Design the contact that lets a car charger's electronics module be docked and removed without touching the supply wiring. Five are used in each charger, so 500,000 a year.

All distances count from the terminal face that the contact sits on.

- **Terminal:** a groove 14.1 mm wide and 0.8 mm deep, with an M3 thread in its middle. The screw head and its washer are 5.5 mm across and are fitted from the pins' side.
- **Pins:** round, parallel to the terminal face and crossing the contact's width. Each starts 14 mm further out than it stops and moves straight toward the terminal.
- **Where they stop:** four live pins of 6 mm stop with their axes at 19.8 mm. The earth pin is 7 mm thick, stops at 15.8 mm and must connect first. The same contact serves both.
- **Feel:** the pin should click home and not be pushed back out.
- **Current:** 32 A for hours, outdoors at up to 40 °C.
- **Room:** 16 mm wide, 39 mm long.

The pin arrives sideways, so the contact is a U with two jaws that the pin runs between. It is stamped and bent from 0.8 mm phosphor bronze, which springs and conducts, and silvered.

The jaws lean inward by 5 degrees to a waist of 5.3 mm, then flare to a 9 mm mouth that catches the pin. A 6 mm pin spreads the waist and clicks behind it. There the converging jaws still press on it and don't push it back out. They don't draw it further in either: 5 degrees would overcome friction only below tan 5° = 0.09, and silver on silver has more. The module must be pushed all the way to its stop.

The 7 mm earth pin is the worst case for stress. It opens each jaw by 0.86 mm at about 20 mm from the root: 3 x 110,000 x 0.8 x 0.86 / (2 x 20²) = 284 MPa. Hard phosphor bronze strip yields above 500 MPa.

A 4.4 mm slot forks each jaw. It lets the 5.5 mm screw head and washer pass the narrower waist. The jaws keep 2 x (14 - 4.4) x 0.8 = 15.4 mm², or 2.1 A/mm². Heating at the contact points is to be tested.

CAD program (CadQuery, mm):

```python
"""Spring contact."""

import math

import cadquery as cq

STRIP, CONTACT_W, CONTACT_R, CONTACT_BASE, JAW, FLARE, JAW_BEND, FLARE_BEND = 0.8, 14, 1.6, 5.6, 20, 4.5, 95, 27
FORK_W, FORK_AT = 4.4, 12


def polar(start, length, angle):
    """The point at a distance and an angle from another."""
    a = math.radians(angle)
    return start[0] + length * math.cos(a), start[1] + length * math.sin(a)


# Bend centres, and the angles at which the flare's bend starts and ends
outer_r = CONTACT_R + STRIP
jaw_c = (CONTACT_BASE / 2, outer_r)
jaw_a = JAW_BEND - 90
flare_c = polar(polar(jaw_c, CONTACT_R + outer_r, jaw_a), JAW, JAW_BEND)
flare_a = jaw_a + 180
tip_a = flare_a - FLARE_BEND
tip_dir = JAW_BEND - FLARE_BEND

half = (
    cq.Workplane("XZ")
    .moveTo(0, 0)
    .lineTo(CONTACT_BASE / 2, 0)
    .threePointArc(polar(jaw_c, outer_r, (jaw_a - 90) / 2), polar(jaw_c, outer_r, jaw_a))
    .lineTo(*polar(flare_c, CONTACT_R, flare_a))
    .threePointArc(polar(flare_c, CONTACT_R, (flare_a + tip_a) / 2), polar(flare_c, CONTACT_R, tip_a))
    .lineTo(*polar(polar(flare_c, CONTACT_R, tip_a), FLARE, tip_dir))
    .lineTo(*polar(polar(flare_c, outer_r, tip_a), FLARE, tip_dir))
    .lineTo(*polar(flare_c, outer_r, tip_a))
    .threePointArc(polar(flare_c, outer_r, (flare_a + tip_a) / 2), polar(flare_c, outer_r, flare_a))
    .lineTo(*polar(jaw_c, CONTACT_R, jaw_a))
    .threePointArc(polar(jaw_c, CONTACT_R, (jaw_a - 90) / 2), (CONTACT_BASE / 2, STRIP))
    .lineTo(0, STRIP)
    .close()
    .extrude(CONTACT_W / 2, both=True)
)

hole = cq.Workplane("XY").circle(1.6).extrude(2 * STRIP, both=True)
fork = (
    cq.Workplane("YZ")
    .center(0, FORK_AT + JAW)
    .slot2D(2 * JAW + FORK_W, FORK_W, 90)
    .extrude(10, both=True)
)

result = half.mirror("YZ", union=True).cut(hole).cut(fork)
```
